- Keeps gear grease out of the hollow motor shaft of a robot's tool joint, by holding a small lip seal at the shaft's end.
- Datum: front face of the wave generator, whose hub there is flat out to Ø21.
- Shaft: Ø8 with one flat 3.6 mm from the axis; it ends 2.5 mm in front of the datum.
- Seal: 5 × 9 × 2, pressed in, just in front of the shaft's end.
- A tube of Ø5 runs through seal and shaft. It turns with the tool, while shaft and seal turn at up to 5500 rpm.
- Screw heads of the gear's cup begin 10.5 mm in front of the datum.
- Always in grease; no load but the seal's drag.
- One in each of 120 arms a year.

The seal needs a 9 mm seat, and the 8 mm shaft is too slim to hold it. A small ring on the shaft's end solves this.

Its rear half grips the last 2.5 mm of the shaft in a bore of 8.05 mm. The front half is bored to 9 mm, 2.3 mm deep, so the 2 mm seal sits just below the edge. The shaft's end stops the seal from behind.

The shaft's flat would leave a leak past a pressed ring. Adhesive fills it, and the ring is bonded to the generator's face as well, so grease finds no way round. With only the seal's drag to carry, the bond is ample.

An outside diameter of 11.5 mm leaves 1.25 mm of wall round the seal. The ring is 4.8 mm long and ends well before the screw heads. It is turned and bored from 6061 bar in a collet, which keeps both bores in line at this speed.

CAD program (build123d, mm):

```python
"""Seal holder. It is bonded on the shaft's end and on the wave generator's face, and its seal keeps the grease out of the shaft's bore.
z runs from the wrist's centre toward the tool; the generator's front face, the brief's datum, is at z = 59.5."""

import math
from collections import namedtuple
from types import SimpleNamespace as Sizes
from build123d import *

BOND = 0.05
PITCH = {2: 0.4, 2.5: 0.45, 3: 0.5, 4: 0.7, 5: 0.8, 10: 1, 12: 1}  # M10 and M12 are the fine threads of fittings
CLEAR = {2: 2.4, 2.5: 2.9, 3: 3.4, 4: 4.5, 5: 5.5}
SUNK_HEAD = 2.24  # ISO 10642: head over thread diameter
POINT = math.tan(math.radians(31))  # a drill's point over its radius
Bearing = namedtuple("Bearing", "bore od width")
MR128 = Bearing(8, 12, 3.5)
CUP = Sizes(od=40, width=5, pcd=35, pitch_d=28, length=20, boss=17.5, boss_t=2.5, bore=7, boss_pcd=12.5, spigot=2.2, fit=0.01, pin=2.5, pin_length=6)
TOOL_BOSS_Z = 74.5
TUBE_SEAL = Sizes(od=9, t=2, holder=11.5, grip=2.5)


def spot(face, point):
    """The place of a point on a face (way, at), which looks along way and crosses that axis at at; z points out of the material."""
    way, at = face
    k = "XYZ".index(way[1])
    return Location(Plane((*point[:k], at, *point[k:]), x_dir=[i == (k + 1) % 3 for i in range(3)], z_dir=[(i == k) * int(way[0] + "1") for i in range(3)]))


def pilot_depth(holes):
    """How deep the drill's full diameter goes."""
    return holes.depth + (0 if holes.through else {"tap": 2 * PITCH.get(holes.d, 0), "ream": 0.8}.get(holes.kind, 0))


def pilot_d(holes):
    return {"tap": holes.d - PITCH.get(holes.d, 0), "ream": round(holes.d, 1) - 0.2, "sunk": CLEAR.get(holes.d)}.get(holes.kind, holes.d)


def places(holes, lift=0):
    return [spot(holes.face, p) * Pos(0, 0, lift) for p in holes.points]


def broken(profile):
    """A turned outline (r, z); a third number chamfers that corner."""
    out = []
    for before, corner, after in zip(profile[-1:] + profile[:-1], profile, profile[1:] + profile[:1]):
        for other in (before, after) if len(corner) > 2 else ():
            share = corner[2] / math.dist(corner[:2], other[:2])
            out.append(tuple(c + (o - c) * share for c, o in zip(corner[:2], other[:2])))
        out += [corner] if len(corner) == 2 else []
    return out


def outline(points, plane=Plane.XZ):
    """A closed outline as a face on a plane."""
    return plane * Face(Wire.make_polygon([(*p, 0) for p in broken(list(points))]))


def bore_holes(*patterns):
    """Cuts hole patterns into the part that is being built."""
    for h in patterns:
        r, tip = pilot_d(h) / 2, pilot_depth(h)
        top = {"sunk": [(SUNK_HEAD * h.d / 2, 0.3), (SUNK_HEAD * h.d / 2, 0), (r, r - SUNK_HEAD * h.d / 2)]}.get(h.kind, [(h.d / 2, 0.3), (h.d / 2, -h.depth)])
        if h.kind == "sunk":
            floor = [(r, -tip), (0, -tip)]
        elif h.through or h.kind == "flat":
            floor = [(0, -tip)]
        else:
            floor = [(r, -h.depth), (r, -tip)] * (tip > h.depth) + [(0, -tip - r * POINT)]
        cutter = Solid.revolve(outline([(0, 0.3), *top, *floor]), 360, Axis.Z)
        add([place * cutter for place in places(h)], mode=Mode.SUBTRACT)


def turned(profile, *patterns):
    with BuildPart() as part:
        revolve(outline(profile), Axis.Z)
        bore_holes(*patterns)
    return part.part


TOOL_SPLINE_Z = TOOL_BOSS_Z - CUP.length
TOOL_GEAR_END = TOOL_SPLINE_Z + CUP.width
TOOL_SHAFT_END = TOOL_GEAR_END + TUBE_SEAL.grip
HOLDER_END = TOOL_SHAFT_END + TUBE_SEAL.t + 0.3
SEAL_HOLDER_PROFILE = [((MR128.bore + BOND) / 2, TOOL_GEAR_END, 0.2), (TUBE_SEAL.holder / 2, TOOL_GEAR_END, 0.2), (TUBE_SEAL.holder / 2, HOLDER_END, 0.2), (TUBE_SEAL.od / 2, HOLDER_END, 0.3),
                       (TUBE_SEAL.od / 2, TOOL_SHAFT_END), ((MR128.bore + BOND) / 2, TOOL_SHAFT_END)]

result = turned(SEAL_HOLDER_PROFILE)
```
